Inside a home robot, four upright posts pass through an electronics deck, which reaches out beyond them on all sides. At each post something must carry the deck.

Measured from the corner where the post's outer face meets the deck's underside:
- The post is 20 mm wide. An M5 screw enters it 22 mm down.
- The deck has a 5.5 mm hole 22 mm out from the post. Its screw is driven from above, and no hand or spanner reaches the underside by then.
- Load: a quarter of 3 kg, three times over when the robot is set down hard, so 22 N.
- The deck comes off for repair now and then.

Dry indoor air; 600 pieces a year.

The screw that nobody can hold from below decides the detail: the part must bring its own thread. I make it a plain angle of 3 mm steel with a press nut in its upper leg, which keeps its thread through repeated repairs. It is laser cut, bent once and zinc plated.

Both legs are 32 mm long and 20 wide, as wide as the post, so nothing sticks out at its sides. With the holes 22 mm from the corner, the nut's 8.7 mm body lies more than 10 mm clear of the bend, and 10 mm of sheet remain beyond each hole's centre.

The weakest section is at the post's screw, where the 5.5 mm hole leaves 14.5 mm: 22 × 22 / (14.5 × 3² / 6) = 22 MPa. Thinner sheet would carry that too, but 3 mm gives the press nut a firm hold.

The model, in CadQuery:

```python
"""Deck angle."""

import cadquery as cq

PLATE = 3
BEND_R = {2: 2.5, 3: 4, 4: 4}
CLEAR = {3: 3.4, 4: 4.5, 5: 5.5, 6: 6.6}
PRESS_NUT = {4: (5.4, 7.9, 2), 5: (6.4, 8.7, 2)}  # self-clinching: hole, body, height
POST_S = 20
ANGLE_LEG = 32
ANGLE_SCREW = 22

angle = (
    cq.Workplane("XZ")
    .polyline(
        [
            (0, 0),
            (ANGLE_LEG, 0),
            (ANGLE_LEG, -PLATE),
            (PLATE, -PLATE),
            (PLATE, -ANGLE_LEG),
            (0, -ANGLE_LEG),
        ]
    )
    .close()
    .extrude(POST_S / 2, both=True)
    .edges("|Y")
    .edges(cq.selectors.NearestToPointSelector((0, 0, 0)))
    .fillet(BEND_R[PLATE] + PLATE)
    .edges("|Y")
    .edges(cq.selectors.NearestToPointSelector((PLATE, 0, -PLATE)))
    .fillet(BEND_R[PLATE])
    .copyWorkplane(cq.Workplane("XY", origin=(ANGLE_SCREW, 0, 0)))
    .hole(PRESS_NUT[5][0])
    .copyWorkplane(cq.Workplane("YZ", origin=(PLATE, 0, -ANGLE_SCREW)))
    .hole(CLEAR[5])
)

result = angle
```
